Between a gripper's plate and each of its suction cups sits one of these, 1,200 a year. The cup's back must lie 40 mm below the plate. The cup is 116 mm wide and has a hollow M12 stud, 12 mm long. Straight above it a push-in air fitting with the same thread enters from the top, and the vacuum has to pass from one to the other. The plate offers two M6 screws, 20 mm either side of the middle, on a strip 68 mm wide; the next cup is 128 mm away, at right angles to the line of those screws. Each cup pulls with about 900 N at most, when it seals tightly and the ejector reaches 0.85 bar below the air outside. The gripper's mass counts against the payload.

The simplest airtight path is a straight hole in solid metal. A 10.2 mm bore runs through the block and is tapped M12 from both ends, so cup and fitting screw into the same hole and no hose is needed between them.

The block is sawn from 6061-T6 flat bar, 115 × 60 × 40 mm. That leaves 13 mm to the next one and stays within the plate's strip. Two blind M6 threads, 13 mm deep, hold it; 900 N is little for them.

Two pockets of 42 mm, 33 mm deep, are milled from the top on either side of the bore and save about a quarter of a kilogram. A 6 mm wall remains toward the air bore.

The lower ends are rounded to 10 mm. There the wall under the pockets is thinnest, just under 3 mm.

The model, in build123d:

```python
"""Cup mount. The cup screws into its underside and the tube's fitting into its top; the vacuum passes through it."""

import math
from collections import namedtuple
from build123d import *

STOCK = 4
PITCH = {3: 0.5, 4: 0.7, 5: 0.8, 6: 1, 8: 1.25, 10: 1.5, 12: 1.75, 16: 2, 20: 2.5}
TAP_DRILL = {3: 2.5, 4: 3.3, 5: 4.2, 6: 5, 8: 6.8, 10: 8.5, 12: 10.2, 16: 14, 20: 17.5}
DRILL_POINT = 118
LEAD_IN = 0.8
RING_ROOM = 3.75
MOUNT, MOUNT_R = (115, 60, 40), 10  # the block over each cup
MOUNT_POCKET = (42, 33)
MOUNT_POCKET_X = 33
MOUNT_SCREWS = [(0, -20), (0, 20)]
CUP_STUD = (12, 12)
X, Y, Z = Vector(1, 0, 0), Vector(0, 1, 0), Vector(0, 0, 1)


def level(z):
    return Plane.XY.offset(z)


def along(at, way):
    """A plane at a point, whose normal points that way."""
    way = Vector(way)
    return Plane(at, x_dir=Y if abs(way.X) > 1e-6 and abs(way.Y) < 1e-6 else X, z_dir=way)


def corners_of(w, h, r=None, at=(0, 0)):
    return [(at[0] + i * w / 2, at[1] + j * h / 2, *([] if r is None else [r])) for i, j in ((-1, -1), (1, -1), (1, 1), (-1, 1))]


def outline(corners, plane=Plane.XY):
    """A sketch of straight lines through corners (u, v) or (u, v, radius)."""
    points, runs = [Vector(*c[:2]) for c in corners], []
    for k, corner in enumerate(corners):
        p, radius = points[k], corner[2] if len(corner) > 2 else 0
        back, on = (points[k - 1] - p).normalized(), (points[(k + 1) % len(points)] - p).normalized()
        half = math.radians(back.get_angle(on)) / 2
        runs.append([p + back * radius / math.tan(half), p + (back + on).normalized() * (radius / math.sin(half) - radius), p + on * radius / math.tan(half)] if radius else [p])
    edges = []
    for run, following in zip(runs, runs[1:] + runs[:1]):
        edges += [Edge.make_three_point_arc(*run)] if len(run) == 3 else []
        edges.append(Edge.make_line(run[-1], following[0]))
    face = Face(Wire(edges))
    return plane * (face if face.normal_at().Z > 0 else -face)


def turned(profile, plane=Plane.XY):
    """A profile of (radius, height) or (radius, height, fillet), revolved about a plane's normal."""
    with BuildPart() as part:
        revolve(outline(profile, Plane(plane.origin, x_dir=plane.x_dir, z_dir=-plane.y_dir)), Axis(plane.origin, plane.z_dir))
    return part.part


def rod(d, z0, z1, plane=Plane.XY, bore=0):
    return turned([(bore / 2, z0), (d / 2, z0), (d / 2, z1), (bore / 2, z1)], plane)


Cut = namedtuple("Cut", "kind plane size depth points cored above beside", defaults=(0, ((0, 0),), 0, 0, 0))
FITS = ("bore", "seat", "ear")


def cutter(cut):
    """The room that one machined feature leaves, about its own origin."""
    if isinstance(cut.size, tuple):
        return Solid.extrude(outline(corners_of(*cut.size)), Z * (STOCK + 1))
    r, slope = cut.size / 2, math.tan(math.radians(90 - DRILL_POINT / 2))
    if cut.kind == "face":
        return rod(cut.size, 0, cut.above or STOCK + 1)
    if cut.kind == "tap":
        core, end = TAP_DRILL[cut.size] / 2, cut.depth + 3 * PITCH[cut.size]
        return turned([(0, 0), (r, 0), (r, -cut.depth), (core, -cut.depth), (core, -end), (0, -end - core * slope)])
    if cut.kind in ("drill", "ream"):
        return turned([(0, cut.above), (r, cut.above), (r, -cut.depth), (0, -cut.depth - r * slope)])
    if cut.kind == "groove":
        return rod(cut.size + 2 * RING_ROOM, -cut.depth, 0, bore=cut.size)
    if cut.kind in FITS:
        return turned([(0, 0), (r + LEAD_IN, 0), (r, -LEAD_IN), (r, -cut.depth), (0, -cut.depth)])
    return rod(cut.size, -cut.depth, cut.above)


def machine(cuts):
    """Cuts the machined features out of the part that is being built."""
    for cut in cuts:
        tool = cutter(cut)
        add([cut.plane.location * Pos(*point) * tool for point in cut.points], mode=Mode.SUBTRACT, clean=False)


MOUNT_UNDER = along((0, 0, -MOUNT[2]), -Z)
MOUNT_CUTS = [Cut("pocket", level(0), *MOUNT_POCKET, [(-MOUNT_POCKET_X, 0), (MOUNT_POCKET_X, 0)]), Cut("tap", level(0), 6, 13, MOUNT_SCREWS),
              Cut("tap", level(0), CUP_STUD[0], CUP_STUD[1] + 3), Cut("drill", level(0), TAP_DRILL[CUP_STUD[0]], MOUNT[2] + 0.5), Cut("tap", MOUNT_UNDER, CUP_STUD[0], CUP_STUD[1] + 3)]

with BuildPart() as part:
    Box(*MOUNT, align=(Align.CENTER, Align.CENTER, Align.MAX))
    fillet(part.edges().filter_by(Axis.Y).group_by(Axis.Z)[0], MOUNT_R)
    machine(MOUNT_CUTS)

result = part.part
```
